- The part turns the crankshaft of a walking toy from its spring gears, and drives the gears that limit the speed.
- Datum: crankshaft axis; Z 0 is the motor's middle plane.
- Shaft: steel hexagon, 2.5 mm across flats, passing right through.
- Bearings: a 5.33 mm hole from Z -11.4 to -10.1; a sleeve 5.3 mm wide at Z 11.4 that opens 0.6° a side toward its inner end at Z 0.2.
- Input: acetal wheel, 26 teeth, module 0.8, 25°, 15.6 mm away, Z -7.7 to -4.7. It must turn the shaft twice as fast.
- Output: acetal pinion, 10 teeth, module 0.5, 20°, profile shift +0.4, 11.5 mm away, Z -9.9 to -2.2.
- Chamber: radius 9.85 mm, floor at Z -10.1.
- Torque: 20 mN m walking, 105 mN m if the legs are held and the toy is forced.
- 100,000 a year, greased.

Both mates are acetal, so this gear is PA6: unlike plastics wear less on each other. The centre distances settle the teeth: 13 of module 0.8 for the input and 36 of module 0.5 for the output, shifted -0.4 to suit the pinion.

Forced, the input teeth take 105/5.2 = 20 N over 3 mm of face, or 20/(3 × 0.8) = 8 MPa, and some three times that at the root.

The long hubs serve as journals, so the hexagon shaft needs no turned seats. They are 5.1 mm at the ends. The long one tapers with its sleeve, which keeps the play at 0.2 mm and lets the moulding leave its core.

The hexagon hole grips at 2.46 mm over 7 mm, directly under the gears where the torque enters. The rest is drafted for the core pin. The output wheel is 1.6 mm thick and clears the floor by 0.3 mm.

CAD program (build123d, mm):

```python
"""Crank wheel. Pinion and wheel on the crankshaft; their hubs are its journals."""

import math
from build123d import *

DRAFT = 1.0
GRIP = 0.04
DRIVE_MODULE, DRIVE_ANGLE, DRIVE_ROOT_R = 0.8, 25, 0.2  # spring to crankshaft: these teeth bear a foot that is forced, or a key turned the wrong way
MODULE, PRESSURE_ANGLE, SHIFT = 0.5, 20, 0.4  # crankshaft to escape wheel
BACKLASH = 0.2  # in modules
TOOTH_HEIGHTS = {0: (1, 1.25), SHIFT: (1.25, 1.05), -SHIFT: (0.85, 1.45)}  # addendum and dedendum by shift: long teeth outlast the bearings' play
CRANK_PINION_Z = 13
CRANK_Z = 36
CASE_BACK = -11.4
FLOAT = 0.2
LEVEL_1 = -8.2
LEVEL_2 = -4.7
CRANK_FACE = 1.6
HEX_SEAT = 7
SHAFT_FLATS = 2.5
JOURNAL_D = 5.1


def polar(reach, angle):
    return Vector(reach, 0).rotate(Axis.Z, angle)


def lean(length, angle=DRAFT):
    """What a drafted face gains over that length."""
    return length * math.tan(math.radians(angle))


def post(at, d, start, end, taper=0.8 * DRAFT):
    """A round post along Z that is d across at its end and grows toward its start."""
    return Solid.make_cone(d / 2 + lean(abs(end - start), taper), d / 2, abs(end - start), Plane((*tuple(at)[:2], start), z_dir=(0, 0, end - start)))


def six_sided(at, levels):
    """A loft through hexagons, each given as its Z and its width across flats."""
    with BuildPart() as body:
        for z, flats in levels:
            with BuildSketch(Plane((*tuple(at)[:2], z))):
                RegularPolygon(flats / 2, 6, major_radius=False)
        loft(ruled=True)
    return body.part


def hex_bore(flats, mouth, floor):
    """A press seat for hexagon bar; a lead-in, and in a deep hole a drafted length, come before it."""
    way, approach = math.copysign(1, floor - mouth), max(abs(floor - mouth) - HEX_SEAT, 0.5)
    return six_sided((0, 0), [(mouth, flats + max(2 * lean(approach, 0.7 * DRAFT), 0.25)), (mouth + way * approach, flats - GRIP), (floor, flats - GRIP)])


def gear(teeth, shift=0, module=MODULE, pressure_angle=PRESSURE_ANGLE, root_round=0.0):
    """An involute spur gear's outline with a tooth on +X. With root_round, an arc at least that deep joins the flanks."""
    pitch, angle = module * teeth / 2, math.radians(pressure_angle)
    base, tip, root = pitch * math.cos(angle), pitch + module * TOOTH_HEIGHTS[shift][0], pitch - module * TOOTH_HEIGHTS[shift][1]
    half = module * (math.pi / 2 + 2 * shift * math.tan(angle) - BACKLASH / 2) / (2 * pitch) + math.tan(angle) - angle
    start = max(base, root + root_round)
    flank = [(r, math.degrees(half - math.tan(a := math.acos(base / r)) + a)) for r in (start, (start + tip) / 2, tip)]
    edges, step = [], 360 / teeth
    for turn in (k * step for k in range(teeth)):
        rise, fall = ([polar(r, turn + side * a) for r, a in flank] for side in (-1, 1))
        gap = [fall[0], *(polar(root, turn + a) for a in (flank[0][1], step - flank[0][1]) if root < base), polar(start, turn + step - flank[0][1])]
        floor = [Edge.make_three_point_arc(gap[0], polar(root, turn + step / 2), gap[-1])] if root_round else map(Edge.make_line, gap, gap[1:])
        edges += [Edge.make_three_point_arc(*rise), Edge.make_line(rise[-1], fall[-1]), Edge.make_three_point_arc(*fall[::-1]), *floor]
    return Face(Wire(edges))


def drive_gear(teeth):
    return gear(teeth, 0, DRIVE_MODULE, DRIVE_ANGLE, DRIVE_ROOT_R)


def layer(outline, low, high):
    return Solid.extrude(outline.face().moved(Pos(0, 0, low)), (0, 0, high - low))


with BuildPart() as wheel:
    add(layer(gear(CRANK_Z, -SHIFT), LEVEL_1 - CRANK_FACE, LEVEL_1))
    add(layer(drive_gear(CRANK_PINION_Z), LEVEL_1, LEVEL_2 + FLOAT))
    add([post((0, 0), JOURNAL_D, LEVEL_1, end, 0.6 * DRAFT) for end in (CASE_BACK, -CASE_BACK)])
    add(hex_bore(SHAFT_FLATS, -CASE_BACK, CASE_BACK), mode=Mode.SUBTRACT)

result = wheel.part
```
